The welded base of a wet cleaning line needs members that tie its two long side tubes together; these are 60 mm square, with inner faces 2,180 mm apart and all surfaces level. The side tubes stand on six casters of their own, and carry the frame and a platform that overhangs at one end, about 8 kN in all with water; three of the members that tie them have feet, and the middle one of these has no tank legs but two more casters under it, 400 mm each side of its middle. The machine weighs 1,150 kg empty, and holds about 900 kg of water. Measured from the member's middle, two levelling feet with M16 stems support it at 550 mm each side, their stems rising about 25 mm above its underside, and four 40 mm square tank legs press on its top at 275 and 825 mm each side with up to 1.7 kN each. Water and detergent may drip on it; 80 are needed a year, and one shape should serve every station, including one without feet.

The member must fill a 2,180 mm gap, stay level with 60 mm neighbours and leave room inside for two foot stems. A 60 × 60 × 6 tube in stainless 304 does all three: it is sawn square to 2,180 mm and welded between the side tubes, and needs no paint.

Each outer leg stands 275 mm beyond a foot, so the moment there is 1,700 × 0.275 = 467 N m. That is also where the underside is drilled, which leaves a section modulus of about 15,900 mm³ and a stress of 29 MPa, about a seventh of the steel's yield.

That holds only while the casters carry the side tubes. The wall is set by the machine standing on its feet alone: the side tubes then hang on six member ends, 540 mm beyond the feet. An even share of 8 kN is 1,330 N an end, but the front end next to the platform takes far more. The platform and its load weigh about 4 kN with water, and 2,300 N of this hang on the front side tube, 800 mm beyond the nearest member with feet. The next such member is 1,170 mm further on, so the end takes 2,300 × 1,970 / 1,170 = 3,870 N, and a third of the frame's 2,000 N on that side makes it 4,540 N. This adds 2,450 N m and brings the stress to 184 MPa, against a yield of 205 MPa. A 2 mm wall would see about 420 MPa, and a 4 mm wall about 240 MPa.

The casters must stay loaded all the same. The side tubes have 2 mm walls, and over the feet they would take 2,300 × 0.8 = 1,840 N m, or 216 MPa, less only what the frame above them bears. So the feet are screwed down with the tanks empty, only until they touch, and any caster that hangs free is packed up until it bears. Fitters are used to lifting a machine off its casters with such feet, so the setting-up instructions forbid it here.

With the feet up, the middle member's two casters push up 690 mm from the side tubes. The 6 mm wall makes each member 14 kg heavier than a 2 mm one, and the empty machine about 1,205 kg with four of them. An even share on eight casters is 1,480 N each, which gives 1,020 N m and, on the undrilled section of about 20,100 mm³, 51 MPa. With the water aboard it would be about 89 MPa, where a 2 mm wall would be at its yield. But each caster would then bear about 263 kg, and is rated for 250 kg, so the machine is rolled only when tanks and reservoir are drained.

The two holes are 18 mm, 1 mm clear all round the stem, and go through the lower wall only. The top wall stays whole under the legs. They are drilled in a jig, 1,100 mm apart. The tube at the station without feet keeps its holes, so only one part is stocked.

CAD program (CadQuery, mm):

```python
"""Base cross tube."""

import cadquery as cq

BASE_TUBE = (60, 60, 6)  # the wall holds even if the feet lift the casters off the floor
BASE = BASE_TUBE[0]
DEPTH = 2300
FOOT_SPAN = 1100  # levelling feet, which must not lift the casters, for the side tubes' sake


def beam(section, length):
    """Tube along X about the origin, lying on z = 0."""
    width, height, wall = section
    bore = (
        cq.Workplane("XY")
        .box(length, width - 2 * wall, height - 2 * wall)
        .edges("|X")
        .fillet(1)
    )
    return (
        cq.Workplane("XY")
        .box(length, width, height)
        .edges("|X")
        .fillet(wall + 1)
        .cut(bore)
        .translate((0, 0, height / 2))
    )


holes = (
    cq.Workplane("XY")
    .pushPoints([(-FOOT_SPAN / 2, 0), (FOOT_SPAN / 2, 0)])
    .circle(18 / 2)
    .extrude(BASE_TUBE[2])
)  # room for the stems of the feet

result = beam(BASE_TUBE, DEPTH - 2 * BASE).cut(holes)
```
